This is the body that nods between the two legs of a robot's wrist and carries the tool shaft. The legs stand 53 mm apart, and the slot's floor is 123 mm behind the tilt axis. Tilt is ±120°. Datum is the wrist centre.

Two 50 mm trunnion spigots end 24 mm out on either side. One is held through four M6 clearance holes on a 38 mm circle, at ±80° and ±115° from the tool direction, with a 6 mm dowel at 150°; it brings in 65 N m at peak. The other has eight M3 clearance holes on a 43 mm circle, from ±50° to ±146° in 32° steps. Behind that one turns a bevel pinion 36 mm across, 11 to 22 mm out.

The tool shaft has bearings of 28 × 8 at −32 to −24 and 42 × 9 at 48 to 57. Its bevel wheel, 41.3 mm across with its teeth 9.8 to 19.1 mm ahead of the centre, must go in with it. A seal ring closes the front at 59 with six M3 on a 51 mm circle, the first 30° from the tilt axis. It runs in oil; 300 a year.

Every gram here hangs at the end of the arm, so the body is A356, sand cast, milled from four sides and painted.

It is a disc 110 mm across and 52 mm wide, which leaves 0.5 mm to each leg, with a 60 mm nose toward the tool, cut to the same 52 mm so that it passes between the legs. The tool shaft goes in from the front as a finished unit. The 42 mm bore therefore runs from the nose down to 8 mm from the centre: it seats the front bearing and lets the 41.3 mm bevel wheel pass. Behind it a 29 mm way leads to the 28 mm rear seat.

From the pinion's side a 37 mm room meets that bore. Both sides have 50 mm pilots, 2 mm deep, that centre the trunnions. On the driven side 65 N m on a 19 mm radius is 3.4 kN; four M6 of class 8.8 hold about 5.4 kN by friction, and the dowel backs them up. A screw plug on the rim gives access to the oil. Plug and 5 mm way lie 6 mm from the middle plane on the driven side, which leaves over 1 mm of wall between them and the M6 hole at +115°. At 14 mm the way would cut 1.5 mm into that thread, of which only 7.5 mm would stay whole.

The model, in build123d:

```python
"""Tilt housing."""

import math
from collections import namedtuple
from functools import cache
from build123d import *

Holes = namedtuple("Holes", "name kind axis mouth end d spots fine", defaults=[0])


def polar(radius, angle, centre=(0, 0)):
    return (centre[0] + radius * math.cos(math.radians(angle)), centre[1] + radius * math.sin(math.radians(angle)))


def circle_of(d, count, start=0, step=None, centre=(0, 0)):
    return [polar(d / 2, start + k * (step or 360 / count), centre) for k in range(count)]


def rect(u0, u1, v0, v1):
    return [(u0, v0), (u1, v0), (u1, v1), (u0, v1)]


def square(side, centre=(0, 0)):
    return rect(centre[0] - side / 2, centre[0] + side / 2, centre[1] - side / 2, centre[1] + side / 2)


def pitch_of(hole):
    return hole.fine or PITCH[hole.d]


def zero_mark(axis, skin, floor, a, b):
    """One of the two notches that line up when an axis stands at zero."""
    return Holes("zero mark", "slot", axis, skin, floor, MARK_WIDTH, [a, b])


def oil_port(axis, skin, face, end, spots):
    """Spot face, thread and way for a plug M10 x 1."""
    floor = face + math.copysign(10, end - face)
    return [Holes("oil plug face", "flat", axis, skin, face, 17, spots), Holes("oil plug", "tap", axis, face, floor, 10, spots, PLUG_PITCH), Holes("oil way", "drill", axis, floor, end, 5, spots)]


ORIGIN = (0, 0)
DRAFT = 1.5
LEAD = 0.5
MARK_WIDTH = 3.175
PITCH = {3: 0.5, 4: 0.7, 5: 0.8, 6: 1, 8: 1.25, 10: 1.5, 16: 2}
PLUG_PITCH = 1
BEARING = {"6800": (10, 19, 5), "6901": (12, 24, 6), "NA4901": (12, 24, 13), "6001": (12, 28, 8), "7001": (12, 28, 8), "30202": (15, 35, 11.75), "6805": (25, 37, 7), "7905": (25, 42, 9),
           "6907": (35, 55, 10), "6810": (50, 65, 7), "6816": (80, 100, 10)}
TILT_BORE, TILT_SEAT, _ = BEARING["6810"]
TILT_D, TILT_HALF, TILT_NOSE_D, TILT_NOSE, TILT_SEAM = 110, 26, 60, 59, (4, 5.5)
SEAM_END, SEAM_DEPTH, SEAM_CUTTER = 55, 1.5, 40
CROWN_SCREWS, CROWN_DOWEL, RING_SCREWS = [polar(19, side * angle) for side in (-1, 1) for angle in (80, 115)], polar(19, 150), circle_of(51, 6, 30)
TRUNNION_SCREWS, TRUNNION_END = circle_of(43, 4, 50, 32) + circle_of(43, 4, -50, -32), TILT_HALF - 2
FLANGE_BEARINGS = (-32, 48)
TILT_PLUG, TILT_PLUG_FACE, TILT_RIB = (-12, -6), 51, 57.5  # the oil way passes the end of a bevel wheel screw's hole
TILT_HOLES = [
    Holes("room for the bevel wheel", "flat", "X", TILT_NOSE, 8, 41, [ORIGIN]),
    Holes("way for the rear bearing", "flat", "X", 8, FLANGE_BEARINGS[0] + 8, 29, [ORIGIN]),
    Holes("front bearing bore", "bore", "X", TILT_NOSE, 8, BEARING["7905"][1], [ORIGIN]),
    Holes("rear bearing seat", "ream", "X", FLANGE_BEARINGS[0] + 8, FLANGE_BEARINGS[0], BEARING["7001"][1], [ORIGIN]),
    Holes("bearing relief", "flat", "X", FLANGE_BEARINGS[0], FLANGE_BEARINGS[0] - 2, 23, [ORIGIN]),
    Holes("seal ring screws", "tap", "X", TILT_NOSE, TILT_NOSE - 9, 3, RING_SCREWS),
    *(Holes("trunnion pilot", "bore", "Y", side * TILT_HALF, side * TRUNNION_END, TILT_BORE, [ORIGIN]) for side in (-1, 1)),
    Holes("cross shaft room", "flat", "Y", TRUNNION_END, 9, 37, [ORIGIN]),
    Holes("trunnion screws", "tap", "Y", TRUNNION_END, TRUNNION_END - 6.8, 3, TRUNNION_SCREWS),
    Holes("bevel wheel screws", "tap", "Y", -TRUNNION_END, 12.5 - TRUNNION_END, 6, CROWN_SCREWS),
    Holes("bevel wheel dowel", "ream", "Y", -TRUNNION_END, 8 - TRUNNION_END, 6, [CROWN_DOWEL]),
    *oil_port("Z", TILT_RIB + 1, TILT_PLUG_FACE, 1, [TILT_PLUG])[:2],
    Holes("oil way", "flat", "Z", TILT_PLUG_FACE - 10, 1, 5, [TILT_PLUG]),
    zero_mark("Z", TILT_RIB + 1, TILT_RIB - 2, (0, -TILT_HALF), (0, 7 - TILT_HALF)),
]
ADD, CUT = Mode.ADD, Mode.SUBTRACT
WAYS = {"X": Vector(1, 0, 0), "Y": Vector(0, 1, 0), "Z": Vector(0, 0, 1)}


def point(axis, level, spot=ORIGIN):
    u, v = spot[:2]
    return Vector({"X": (level, u, v), "Y": (u, level, v), "Z": (u, v, level)}[axis])


def seat(axis, level=0, spot=ORIGIN, way=1, turn=0):
    """A place whose z runs along the axis, or against it."""
    return Plane(point(axis, level, spot), x_dir=point(axis, 0, (1, 0)), z_dir=WAYS[axis] * way).location * Rot(0, 0, turn)


def outline(corners, r=0):
    """A polygon whose corners are rounded by r, or by their own third number, as far as its sides allow."""
    points = [Vector(c[:2]) for c in corners]
    sides = [b - a for a, b in zip(points, points[1:] + points[:1])]
    turns = [math.radians(sides[k - 1].get_angle(side)) for k, side in enumerate(sides)]
    backs = [(c[2] if len(c) > 2 else r) * math.tan(turn / 2) for c, turn in zip(corners, turns)]
    room = [0.96 * side.length / max(a + b, 1e-9) for side, a, b in zip(sides, backs, backs[1:] + backs[:1])]
    bends = []
    for k, p in enumerate(points):
        back, before, after = backs[k] * min(1, room[k - 1], room[k]), sides[k - 1].normalized(), sides[k].normalized()
        bends.append([p - before * back, p + (after - before).normalized() * back * math.tan(turns[k] / 4), p + after * back] if back else [p])
    edges = []
    for bend, following in zip(bends, bends[1:] + bends[:1]):
        edges += [Edge.make_three_point_arc(*bend)] if len(bend) > 1 else []
        edges.append(Edge.make_line(bend[-1], following[0]))
    return Face(Wire(edges))


def plane_across(axis, level):
    return seat(axis, level, way=-1 if axis == "Y" else 1)


def section(axis, level, corners, r=0):
    return plane_across(axis, level) * outline(corners, r)


def inset(corners, by):
    """The polygon with every side moved inward."""
    points = [Vector(c[:2]) for c in corners]
    hand = math.copysign(1, sum(a.cross(b).Z for a, b in zip(points, points[1:] + points[:1])))
    moved = []
    for k, p in enumerate(points):
        m, n = (Vector(0, 0, hand).cross(side).normalized() for side in (p - points[k - 1], points[(k + 1) % len(points)] - p))
        q = p + (m + n) * (by / (1 + m.dot(n)))
        moved.append((q.X, q.Y, *corners[k][2:]))
    return moved


def prism(axis, start, end, corners, r=0, mode=ADD):
    return extrude(section(axis, start, corners, r), end - start, dir=WAYS[axis], mode=mode)


def lofted(axis, rows, r=0, mode=ADD):
    return loft([section(axis, level, corners, r) for level, corners in rows], ruled=True, mode=mode)


def drafted(axis, start, end, corners, r, edge=0, mode=ADD, draft=DRAFT):
    """A cast block that narrows from start to end, where its edge is rounded."""
    block = lofted(axis, [(start, corners), (end, inset(corners, abs(end - start) * math.tan(math.radians(draft))))], r, Mode.PRIVATE).solid()
    if edge:
        block = block.fillet(edge, [e for e in block.edges() if abs(e.center().dot(WAYS[axis]) - end) < 0.01])
    return block if mode == Mode.PRIVATE else add(block, mode=mode)


def turned(axis, profile, spots=(ORIGIN,), mode=ADD):
    """Revolves a closed profile of (diameter, level) about each spot."""
    ring = revolve(Plane.XZ * outline([(p[0] / 2, *p[1:]) for p in profile]), Axis.Z, mode=Mode.PRIVATE).solid()
    rings = [seat(axis, 0, spot, turn=37) * ring for spot in spots]
    return rings[0] if mode == Mode.PRIVATE else add(rings, mode=mode)


def rod(axis, d, start, end, spots=(ORIGIN,), mode=ADD):
    return turned(axis, [(0, start), (d, start), (d, end), (0, end)], spots, mode)


def slot_face(a, b, width):
    with BuildSketch(mode=Mode.PRIVATE) as sketch:
        SlotCenterPoint((Vector(a) + Vector(b)) / 2, b, width)
    return sketch.face()


def drill(holes):
    for hole in holes:
        way, d, mouth, end = math.copysign(1, hole.end - hole.mouth), hole.d, hole.mouth, hole.end
        if hole.kind == "slot":
            add(extrude(plane_across(hole.axis, mouth) * slot_face(*hole.spots, d), end - mouth, dir=WAYS[hole.axis], mode=Mode.PRIVATE), mode=CUT)
            continue
        wall = [(d + 2 * LEAD, mouth), (d, mouth + way * LEAD)] if hole.kind == "bore" else [(d, mouth)]
        floor = [(0, end)]
        if hole.kind == "tap":
            core, below = d - pitch_of(hole), end + way * 2 * pitch_of(hole)
            floor = [(core, end), (core, below), (0, below + way * 0.3 * core)]
        turned(hole.axis, [(0, mouth), *wall, (d, end), *floor], hole.spots, CUT)


@cache
def tilt_body():
    with BuildPart() as part:
        side = TILT_HALF + 2
        turned("Y", [(0, -side), (TILT_D - 1.5, -side), (TILT_D, 0), (TILT_D - 1.5, side), (0, side)])
        relief = revolve(section("Z", 0, [(50.5, -side - 1), (52, -6, 3), (57, 0.5), (57, -side - 1)]), Axis.Y, 30, mode=Mode.PRIVATE)
        add([Rot(0, -angle, 0) * relief for angle in (84, 150)], mode=CUT)
        drafted("Y", 0, -side, rect(-3.5, 3.5, 48, TILT_RIB), 1)
        turned("X", [(0, 30), (TILT_NOSE_D + 12, 30), (TILT_NOSE_D, TILT_NOSE - 3), (TILT_NOSE_D, TILT_NOSE + 2), (0, TILT_NOSE + 4)])
        prism("Y", -side, side, square(200), mode=Mode.INTERSECT)
    return part.part


with BuildPart() as part:
    add(tilt_body())
    for side in (-1, 1):
        prism("Y", side * TILT_HALF, side * 40, square(200), mode=CUT)
    prism("X", TILT_NOSE, TILT_NOSE + 10, square(200), mode=CUT)
    revolve(Rot(0, SEAM_END, 0) * section("Z", 0, rect(TILT_D / 2 - SEAM_DEPTH, TILT_D / 2 + 1, *TILT_SEAM)), Axis.Y, 360 - 2 * SEAM_END, mode=CUT)
    rod("Y", SEAM_CUTTER, *TILT_SEAM, [polar((TILT_D + SEAM_CUTTER) / 2 - SEAM_DEPTH + 0.01, side * SEAM_END) for side in (-1, 1)], CUT)
    drill(TILT_HOLES)

result = part.part
```
